160 a year of a carrier that holds a motor controller on the side of a drone's motor mount. Datum: the point on the mount's flat side at half its height and abreast of the motors' axis, 10 mm outward of the flat's middle; x outward along the arm, y across.

The mount's flat runs from x = -48 to 28 and has M4 threads at x = ±24, y = ±29. The controller's foot is 160 x 68 mm and 6 mm thick, centred at x = -8. It has 4.5 mm holes 75 mm either side of its centre in x and 27 mm in y. It must lie flat on the carrier, and comes off from outside with M4 x 10 screws while the carrier stays.

The controller weighs 0.72 kg. Allow 20 g of vibration, 141 N. Mass at the arm's end is costly. Rain and dust reach it.

The controller's screws are 150 mm apart and the mount's flat is only 76 mm long, so the part is a flat bridge that overhangs at both ends. I laser-cut it from 4 mm 6061 and drill and tap the holes in a jig.

An M4 x 10 screw through the 6 mm foot leaves 4 mm, which the plate's thickness takes up as thread. The four holes to the mount are countersunk to 9 mm, so the heads sit flush and the foot lies flat.

The outline is 160 x 72 mm with 5 mm corner cuts. Two windows of 36 x 40 mm save mass. The inner one reaches into the overhang and makes the weakest section, two strips of 16 mm. Half the vibration load, 70 N, acts at most 52 mm away and bends it with 3.6 N m over 85 mm³. That is 43 MPa, which 6061 bears for long.

CAD program (CadQuery, mm):

```python
"""Controller plate."""

import cadquery as cq

MOUNT_SCREW = (24, 29)
ESC_X = -8
ESC_W = 68
ESC_FOOT_L = 160
ESC_SCREW = (75, 27)
ESC_PLATE_T = 4
CLEAR = {3: 3.4, 4: 4.5, 5: 5.5, 6: 6.6, 8: 9}
SINK = {3: 6.8, 4: 9}
BOTH = (-1, 1)


def corners(x, y):
    return [(sx * x, sy * y) for sx in BOTH for sy in BOTH]


def shifted(points, by):
    return [(x + by[0], y + by[1]) for x, y in points]


ESC_SCREWS = shifted(corners(*ESC_SCREW), (ESC_X, 0))


def make_controller_plate():
    # lightening
    windows = (
        cq.Workplane("XY")
        .pushPoints([(ESC_X - 41, 0), (0, 0)])
        .rect(36, 40)
        .extrude(ESC_PLATE_T)
        .edges("|Z")
        .fillet(8)
    )
    return (
        cq.Workplane("XY")
        .center(ESC_X, 0)
        .rect(ESC_FOOT_L, ESC_W + 4)
        .extrude(ESC_PLATE_T)
        .edges("|Z")
        .chamfer(5)
        .cut(windows)
        .faces(">Z")
        .workplane(origin=(0, 0, 0))
        .pushPoints(ESC_SCREWS)
        .hole(4)
        .faces(">Z")
        .workplane(origin=(0, 0, 0))
        .pushPoints(corners(*MOUNT_SCREW))
        .cskHole(CLEAR[4], SINK[4], 90)
    )


result = make_controller_plate()
```
